This piece ties a position switch to its carriage on an air cylinder. Datum is the centre of the carriage's M4 hole in plan, and the rail's centre in height; x runs along the cylinder.

The carriage is 16 mm long, with its top at height 9.5 and its side face at y = 6. The edge between them is rounded to 1.5 mm. An M4 screw with a 7 mm head goes in from above. The switch stands beside it, from y = 7.2 to 14.2 and x = -18.5 to 11.5. Its fixing lug lies ahead of x = -11.2 and has its underside at height -4.5, with the lower edge beside the carriage rounded to 1.4 mm. Behind that the switch reaches down to -6.5. An M2.5 x 10 screw passes down through the lug at x = -15, y = 11.5, with its head at height 3. There is no room for a nut below.

The switch senses a magnet. Weld spatter. 8,000 a year.

Carriage top and switch lug are 14 mm apart in height, so a Z of sheet joins them: a flange on the carriage, a web down its side, and a foot under the lug. The sheet is 1.2 mm, which just fills the space between carriage and switch.

Type 304 stainless is close to non-magnetic and stands up to spatter without a coating. With 8,000 a year, a progressive die pierces, trims and bends it in one pass.

The foot is 7 mm wide and stops ahead of the switch's deeper body. Sheet alone would give the M2.5 screw only 1.2 mm of thread. The die draws a collar 1 mm down round the hole, which makes 2.2 mm and needs no nut.

The flange has a 4.3 mm hole for the M4 screw, with a rounded tongue of 4.8 mm radius under its head.

CAD program (CadQuery, mm):

```python
"""Switch holder. A Z of stainless sheet: its flange lies on the bracket, its foot under the switch's lug."""

import cadquery as cq

M4_CLEAR = 4.3
M2_5 = 2.5
BRACKET_L = 16
BRACKET_TOP = 9.5
BRACKET_SIDE = 6
SHEET, BEND_R, HOLDER_EDGE, HOLDER_TONGUE_R, HOLDER_HEM, HOLDER_ARM_TOP = 1.2, 1.2, -3, 4.8, -1, 3
FOOT_Z, FOOT_W, FOOT_END = -4.5, 7, 14.2
COLLAR_H = 1
SWITCH_NOSE = -18.5
SWITCH_SCREW = (-15, 11.5)


def outline(points):
    """A closed polygon; a third number rounds that corner."""
    sketch = cq.Sketch().polygon([p[:2] for p in [*points, points[0]]])
    for u, v, radius in (p for p in points if len(p) == 3):
        sketch = sketch.vertices(cq.selectors.NearestToPointSelector((u, v, 0))).fillet(radius).reset()
    return sketch


inner, outer, half = BRACKET_SIDE, BRACKET_SIDE + SHEET, BRACKET_L / 2
top, bottom, big = BRACKET_TOP + SHEET, FOOT_Z - SHEET, BEND_R + SHEET

profile = outline([(-HOLDER_TONGUE_R - 1, BRACKET_TOP), (inner, BRACKET_TOP, BEND_R), (inner, bottom, big), (FOOT_END, bottom), (FOOT_END, FOOT_Z),
                   (outer, FOOT_Z, BEND_R), (outer, top, big), (-HOLDER_TONGUE_R - 1, top)])
front = outline([(half, top + 1), (-half, top + 1), (-half, HOLDER_ARM_TOP, 1), (SWITCH_NOSE, HOLDER_ARM_TOP, 1), (SWITCH_NOSE, bottom - 1),
                 (SWITCH_NOSE + FOOT_W, bottom - 1), (SWITCH_NOSE + FOOT_W, HOLDER_HEM, 0.8), (half, HOLDER_HEM, 1)])
plan = outline([(-half, HOLDER_EDGE, 1.5), (half, HOLDER_EDGE, 1.5), (half, FOOT_END + 1), (SWITCH_NOSE - 1, FOOT_END + 1),
                (SWITCH_NOSE - 1, inner - 1), (-half, inner - 1)])
tongue = cq.Workplane("XY").circle(HOLDER_TONGUE_R).extrude(top + 1, both=True)

holder = (
    cq.Workplane("YZ").placeSketch(profile).extrude(-SWITCH_NOSE, both=True)
    .intersect(cq.Workplane("XZ").placeSketch(front).extrude(2 * FOOT_END, both=True))
    .intersect(cq.Workplane("XY").placeSketch(plan).extrude(top + 1, both=True).union(tongue))
    .cut(cq.Workplane("XY", origin=(0, 0, BRACKET_TOP)).circle(M4_CLEAR / 2).extrude(SHEET))
)

# a drawn collar gives the switch's screw its thread
screw = cq.Workplane("XY", origin=(*SWITCH_SCREW, FOOT_Z))
holder = (
    holder
    .union(screw.circle((M2_5 + SHEET) / 2).extrude(-(SHEET + COLLAR_H)))
    .cut(screw.circle(M2_5 / 2).extrude(-(SHEET + COLLAR_H)))
)

result = holder
```
